The turret is the fixed post on which a desktop robot arm turns. It holds the turning servo upright. Origin on the turning axis at the post's underside, x to the rear, angles from +x.

- Servo: 33.5 mm wide, x from -13.75 to 44.75, z from -1.5 to 42.5, upright corners chamfered 3 mm. M2.5 threads, 3 mm deep, in both flanks at x = 8, z = 12.5 and 28.5.
- On top, at z = 42.5: a bearing ring, 50 mm outside and 33 mm inside. Three M2.5 screws on a 43.5 mm circle at ±75° and 180° reach 5.3 mm down; two 2.5 mm dowels stand at ±110°.
- From below: four M3 bolts at (-20, ±6) and (0, ±21), reaching 7 mm up.
- Behind: a cover from x = 13.3.
- Loads: 15 N down, 2.8 N m of tipping, 10.6 N m about the axis if the servo stalls.
- In plain view in a living room; 20 a year.

A servo longer than the post, a bearing ring that must sit true and a visible surface call for one stiff block. I mill it from aluminium 6061-T6 and anodise it black. At 20 a year a casting would not repay its pattern, and its faces would need milling anyway.

The post is 50 mm round, like the ring, and 42.5 mm high. It is cut flat at x = 13, so the servo's tail can stick out under its cover.

The pocket runs through the full height and is 33.7 mm wide, 0.1 mm clear a side. Its corners have a 5.5 mm radius for a stout cutter. It runs 1.75 mm past the servo's front so that this radius misses the chamfered corners.

The middle of the four M3 bolts lies 10 mm before the turning axis, so at stall the two at the sides take the most, about 180 N each. The threads are 8 mm deep.

The servo's side screws sit in counterbores and pass 2.9 mm holes, so the servo can be centred before it is tightened. Dowel holes are reamed 0.01 mm under size, to hold the pins.

The part in OpenSCAD (millimetres):

```openscad
// Turret.

$fn = 96;
eps = 0.01;

PRESS = 0.01;
POCKET_PLAY = 0.1;
CLEAR = 2.9;
PITCH = [[2.5, 0.45], [3, 0.5]];
HEAD_ROOM = 5.2;

SERVO_TAIL = 44.75;
SERVO_W = 33.5;
SERVO_D = 44;
FLANK_X = 8;
FLANK_Z = 8;

TURRET_D = 50;
TURRET_H = 42.5;
TURRET_BACK = 13;
POCKET_FRONT = -15.5;
POCKET_R = 5.5;
TURRET_BOLTS = [[-20, -6], [-20, 6], [0, -21], [0, 21]];
BOLT_THREAD = 8;
RING_THREAD = 6.5;
TAP_ROOM = 2;
TURRET_SEAT_Y = 22;
RING_PCD = 43.5;
RING_BOLT_ANGLES = [-75, 75, 180];
RING_DOWEL_ANGLES = [-110, 110];
DOWEL_D = 2.5;
DOWEL_SUNK = 3.5;

// Turns that point a hole's mouth up or down
UP = [0, 0, 0];
DOWN = [180, 0, 0];

YAW_MID = TURRET_H - SERVO_D / 2;

function level(points, z) = [for (p = points) [p[0], p[1], z]];

function circle_of(pcd, angles) = [for (a = angles) pcd / 2 * [cos(a), sin(a)]];

RING_BOLTS = circle_of(RING_PCD, RING_BOLT_ANGLES);
RING_DOWELS = circle_of(RING_PCD, RING_DOWEL_ANGLES);

// Round holes with their mouths at the points.
module holes(points, turn, d, depth) {
    for (p = points)
        translate(p)
            rotate(turn)
                translate([0, 0, -depth])
                    cylinder(d = d, h = depth + eps);
}

// Blind threads, with their tap drill running on.
module tapped(points, turn, d, depth) {
    holes(points, turn, d, depth);
    holes(points, turn, d - lookup(d, PITCH), depth + TAP_ROOM);
}

// A rectangle with round corners, between two values on x and y.
module patch(xs, ys, radius) {
    translate([xs[0] + radius, ys[0] + radius])
        offset(r = radius)
            square([xs[1] - xs[0] - 2 * radius, ys[1] - ys[0] - 2 * radius]);
}

module servo_pocket(front) {
    half = SERVO_W / 2 + POCKET_PLAY;
    patch([front, 2 * SERVO_TAIL], [-half, half], POCKET_R);
}

module turret() {
    difference() {
        linear_extrude(TURRET_H)
            difference() {
                circle(d = TURRET_D, $fn = 288);
                translate([TURRET_BACK, -TURRET_D])
                    square([TURRET_D, 2 * TURRET_D]);
                servo_pocket(POCKET_FRONT);
            }

        tapped(level(TURRET_BOLTS, 0), DOWN, 3, BOLT_THREAD);
        tapped(level(RING_BOLTS, TURRET_H), UP, 2.5, RING_THREAD);
        holes(level(RING_DOWELS, TURRET_H), UP, DOWEL_D - PRESS, DOWEL_SUNK + 1);

        for (side = [-1, 1]) {
            // The tapped holes in one flank of the servo
            mouths = [for (z = [-FLANK_Z, FLANK_Z]) [FLANK_X, side * TURRET_D / 2, YAW_MID + z]];
            outward = [-90 * side, 0, 0];
            holes(mouths, outward, CLEAR, TURRET_D / 2);
            holes(mouths, outward, HEAD_ROOM, TURRET_D / 2 - TURRET_SEAT_Y);
        }
    }
}

turret();
```
